Under the cabin floor of a small aircraft, a steel cage surrounds the batteries. At each of its four corners a short upright keeps the upper rail above the lower one.

Both rails are 20 mm square tube and run fore and aft, one directly over the other. Their centre lines are 105 mm apart. Cross rails of the same section meet them at the corners. No support stands under a corner: the nearest are a side post, which holds both rails 500 mm along them, and the keel under the middle of the lower cross rail, 570 mm away. Nothing may stand inside or outside the 20 mm width of the rails, because the batteries and the outer covers pass close by.

The worst load is a person stepping on a floor corner, 1.5 kN straight down. The place is damp at times. Twenty are needed a year.

The rails leave 105 - 20 = 85 mm between their facing walls, and that is the length. Using the rails' own section, 20 mm square, keeps all faces flush.

With a 1 mm wall there are about 75 mm² of steel, so 1.5 kN straight through it gives 20 MPa. At this length buckling is no concern. Bending is what counts. If the two side rails hold the corner alone, each takes 750 N and bends in an S over its 500 mm, which puts 750 N x 250 mm = 188 N m into the upright at each rail's centre line, and 188 x 42.5 / 52.5 = 152 N m at its welds. Its section modulus is about 440 mm³, so that is 345 MPa, and 355 MPa with the 750 N that it passes down. The cross rails relieve the side rails, but bend the upright the other way.

Ordinary S355, as now chosen, is therefore not enough: the upright stands at its yield of 355 MPa, and the side rails pass it at the posts. There the same 188 N m gives about 425 MPa, and the 2 x 188 N m / 105 mm = 3.6 kN that the upright sends along each rail adds 48 MPa, about 475 MPa in all. Before any are made, the upright and the rails must change to the chrome-molybdenum steel of the aircraft's frame tubes, 42CrMo4, which yields at 650 MPa or more. The section can stay.

The piece is a square saw cut at both ends, with no holes or notches. Its ends sit flat on the rails and are welded round, wall to wall. It is painted afterwards against damp.

The model, in OpenSCAD:

```openscad
// Cage upright.

$fn = 96;

CAGE = [20, 20, 1];
CAGE_LOW = 350;
CAGE_HIGH = 455;

width = CAGE[0];
height = CAGE[1];
wall = CAGE[2];
length = CAGE_HIGH - CAGE_LOW - CAGE[1];

module rounded_rectangle(width, height, radius) {
    offset(r = radius)
        square([width - 2 * radius, height - 2 * radius], center = true);
}

linear_extrude(height = length, center = true)
    difference() {
        rounded_rectangle(width, height, wall + 0.5);
        rounded_rectangle(width - 2 * wall, height - 2 * wall, 0.5);
    }
```
